In a robot's wrist, a belt drive has to be turned through a right angle by a pair of mitre gears. This is the shaft that carries one gear and the pulley. Measure along it from the point where the two gear axes cross.

- Mitre gear, 25 mm bore, 19 to 46 mm
- Ball bearings, 25 mm bore, 46 to 61 and 73 to 88 mm
- Lip seal for a 30 mm shaft, 65 to 72 mm
- Pulley, 25 mm bore, 90 to 109 mm

Gear and pulley both have 6 mm keyways that reach 14.2 mm from the axis. The housing's floor is at 8 mm, and another belt passes at 114 mm. Peak torque is 20 N m at up to 3,100 rpm, which puts about 990 N on the teeth, 21 mm from zero. The gear runs in oil and the pulley must stay dry. 1,500 a year.

One plain diameter of 25.01 mm serves the gear, both bearings and the pulley; the two bearing seats are ground. Between the bearings a 30 mm collar, from 61 to 73 mm, does two jobs: its ends are the bearings' shoulders, and its surface is the seal's track.

The gear overhangs the first bearing. From the middle of the teeth to the middle of that bearing is 33 mm, so the bending stress is 990 × 33 / 1,534 = 21 MPa, low for a 25 mm shaft. Tempered 42CrMo4 also lets the seal's track be hardened, so that the lip does not wear a groove. The track is then plunge-ground too: the fine spiral that turning leaves would pump oil past the lip to the pulley.

The shaft is turned, and runs from 18 to 109 mm: just past the gear, and flush with the pulley. Two closed keyseats, 22 mm long under the gear and 14 mm under the pulley, are 2.5 mm deep.

The part in CadQuery (millimetres):

```python
"""Spindle."""

import cadquery as cq

LEAD_IN = 0.5
SEAT_FIT = 0.012
BEARING = {"6205": (25, 52, 15)}
SEAL = {"Spindle seal": (30, 47, 7)}
MITRE_NOSE = 18
MITRE_BACK = 46
SLEEVE_END = 88
SPINDLE_D = 25
PULLEY_WIDE = 17
INNER_BELT = 92
KEY_WIDE, KEY_HIGH, KEY_LONG, GEAR_KEY_LONG, KEY_SUNK = 6, 4, 14, 22, 2.5  # under shrunk hubs only; one low key to DIN 6885-3 for all shafts


def keyseats(body, seats):
    """Closed keyseats on the +x side of a shaft along z."""
    for d, level, long in seats:
        seat = cq.Workplane("YZ", origin=(d / 2 - KEY_SUNK, 0, level)).slot2D(long, KEY_WIDE, 90).extrude(KEY_HIGH)
        body = body.cut(seat)
    return body


MITRE_KEY = MITRE_BACK - 12
GEAR_KEY = (SPINDLE_D, MITRE_KEY, GEAR_KEY_LONG)
INNER_KEY = (SPINDLE_D, INNER_BELT + PULLEY_WIDE / 2, KEY_LONG)


def spindle_blank():
    r, collar, wide = (SPINDLE_D + SEAT_FIT) / 2, SEAL["Spindle seal"][0] / 2, BEARING["6205"][2]
    end = PULLEY_WIDE + INNER_BELT
    profile = [
        (0, MITRE_NOSE),
        (r - LEAD_IN, MITRE_NOSE),
        (r, MITRE_NOSE + LEAD_IN),
        (r, MITRE_BACK + wide),
        (collar, MITRE_BACK + wide),
        (collar, SLEEVE_END - wide - LEAD_IN),
        (collar - LEAD_IN, SLEEVE_END - wide),
        (r, SLEEVE_END - wide),
        (r, end - LEAD_IN),
        (r - LEAD_IN, end),
        (0, end),
    ]
    return cq.Workplane("XZ").polyline(profile).close().revolve(360, (0, 0), (0, 1))


result = keyseats(spindle_blank(), [GEAR_KEY, INNER_KEY])
```
